- Hangs a spray stalk under a drone's arm.
- Datum: the point where the stalk's axis meets the arm's axis. The stalk leans outward by 15° as it goes down.
- Above: two flat pads, about 15.5 x 25.5 mm, 28 mm below the arm's axis. Each is tapped M5, one 26 mm inboard and one 56 mm outboard of the datum.
- Below: an aluminium tube of 38 mm diameter and 1 mm wall. Its top end lies 44 mm down the stalk, and an M5 bolt crosses it 74 mm down, in the plane of the lean.
- The tube must not rattle, and must come out for repair.
- Someone may knock the stalk's end: 100 N, 290 mm below the pads.
- Vibration, chemicals. 6,000 a year.

A slanted socket under a level flange would be awkward to mill from solid, but it casts well, and 6,000 a year carry the die. The die parts along the flange's face. The socket is then bored, since a drafted hole would touch the tube only at one end. The corner between socket and flange is only 75° on the outboard side. Left sharp, it would wear the die and invite cracks under vibration, so it has a 2 mm radius all round.

The socket holds 56 mm of tube with 0.05 mm of play. A slit, 3 mm wide at its root, runs up from the mouth, square to the cross bolt. Tightening the bolt closes the socket on the tube, so the joint clamps as well as pins, and the tube still slides out. The wall is 3.5 mm at the mouth. On the socket's round outside, the bolt's head would have 0.4 mm of air under its sides. The few spots that touch would dent, and the clamp would slacken. So both ends of the hole have a flat seat, spot-faced 10 mm wide and 0.6 mm deep, which leaves 3.2 mm of wall there.

The flange is 7 mm thick, widest beside the socket and narrow at the screws. A knock gives 100 N x 290 mm = 29 N m. Along the arm the screws are 82 mm apart and see about 350 N. Across the arm only the pads' 13 mm half width resists: 2.2 kN over two M5 screws, which they hold.

The part in CadQuery (millimetres):

```python
"""Stalk bracket. A socket along the stalk, under a flange that lies flat on the arm's two pads.

The origin is the brief's datum, but z runs up the stalk, so the flange lies 15 degrees aslant.
STALK_X and STALK_SCREWS are measured outward along the arm from the rotor's axis, 36 mm outboard of the datum.
"""

import math
import cadquery as cq

DRAFT = 1
CLEAR = 5.5  # M5
STALK_X = -36
STALK_LEAN = 15
STALK_D = 38
STALK_Z = -44
STALK_PIN_Z = -74
STALK_PAD_Z, STALK_SCREWS, STALK_FLANGE_T, STALK_SOCKET_END = -28, (-62, 20), 7, -100
HOUSING_D = 47
STALK_SEAT, SLIT_W = STALK_D + 0.05, 3  # the socket is slit, so its cross bolt clamps the stalk
CORNER_R = 2  # between socket and flange
SPOT_FACE = (10, 0.6)  # diameter, depth; flat seats for the cross bolt's head and nut


def lean(height, angle=DRAFT):
    return height * math.tan(math.radians(angle))


ON_STALK = cq.Location((STALK_X, 0, 0), (0, 1, 0), -STALK_LEAN)
UNDER_MOUNT = ON_STALK.inverse * cq.Location((0, 0, STALK_PAD_Z))
MOUNT_PLANE = cq.Plane(UNDER_MOUNT)

near, far = ((UNDER_MOUNT * cq.Location((x, 0, 0))).toTuple()[0][0] for x in STALK_SCREWS)

# Flange, drafted downward, with its underside parallel to the pads
flange_outline = (
    cq.Sketch()
    .polygon([
        (near - 10, 11), (near - 10, -11), (0, -29),
        (far + 9, -11), (far + 9, 11), (0, 29), (near - 10, 11),
    ])
    .vertices("<X or >X")
    .fillet(8)
    .reset()
    .vertices("<Y or >Y")
    .fillet(26)
    .reset()
)
bracket = (
    cq.Workplane(cq.Plane(origin=(0, 0, -10), xDir=(1, 0, 0), normal=(0, 0, -1)))
    .placeSketch(flange_outline)
    .extrude(45, taper=DRAFT)
    .cut(cq.Workplane(MOUNT_PLANE).workplane(offset=-STALK_FLANGE_T).rect(250, 250).extrude(-100))
)

# Socket
socket_length = -10 - STALK_SOCKET_END
socket = cq.Solid.makeCone(
    HOUSING_D / 2,
    HOUSING_D / 2 - lean(socket_length, 0.6),
    socket_length,
    cq.Vector(0, 0, -10),
    cq.Vector(0, 0, -1),
)
bracket = (
    bracket.union(cq.Workplane(obj=socket))
    .edges(cq.selectors.BoxSelector((-25, -25, -50), (25, 25, -25), boundingbox=True))
    .fillet(CORNER_R)
)

# Flange's top, flat on the pads
bracket = bracket.cut(cq.Workplane(MOUNT_PLANE).rect(250, 250).extrude(100))

# Across the socket, square to its bolt; the slit narrows toward its root
slit_root = STALK_Z - 4
wide = SLIT_W / 2 + lean(slit_root - STALK_SOCKET_END)
slit = (
    cq.Sketch()
    .polygon([
        (-wide, STALK_SOCKET_END), (wide, STALK_SOCKET_END),
        (SLIT_W / 2, slit_root), (-SLIT_W / 2, slit_root), (-wide, STALK_SOCKET_END),
    ])
    .vertices(">Y")
    .fillet(1.2)
    .reset()
)
bracket = bracket.cut(cq.Workplane("XZ").placeSketch(slit).extrude(HOUSING_D, both=True))

# The stalk's seat, chamfered at its mouth, and the flared opening above it
seat_r, ledge_r = STALK_SEAT / 2, STALK_D / 2 - 1
bore = (
    cq.Workplane("XZ")
    .polyline([
        (0, STALK_SOCKET_END),
        (seat_r + 0.6, STALK_SOCKET_END),
        (seat_r, STALK_SOCKET_END + 0.6),
        (seat_r, STALK_Z),
        (ledge_r, STALK_Z),
        (ledge_r + lean(35, 4), STALK_Z + 35),
        (0, STALK_Z + 35),
    ])
    .close()
    .revolve(360, (0, 0), (0, 1))
)
bracket = bracket.cut(bore)

# Flange screws and cross bolt
bracket = bracket.cut(
    cq.Workplane(MOUNT_PLANE)
    .pushPoints([(x, 0) for x in STALK_SCREWS])
    .circle(CLEAR / 2)
    .extrude(STALK_FLANGE_T + 1, both=True)
)
bracket = bracket.cut(
    cq.Workplane("YZ", origin=(0, 0, STALK_PIN_Z)).circle(CLEAR / 2).extrude(HOUSING_D / 2 + 1, both=True)
)
seat = HOUSING_D / 2 - lean(-10 - STALK_PIN_Z, 0.6) - SPOT_FACE[1]
for x in (-1, 1):
    bracket = bracket.cut(
        cq.Workplane("YZ", origin=(x * seat, 0, STALK_PIN_Z)).circle(SPOT_FACE[0] / 2).extrude(x * 5)
    )

result = bracket
```
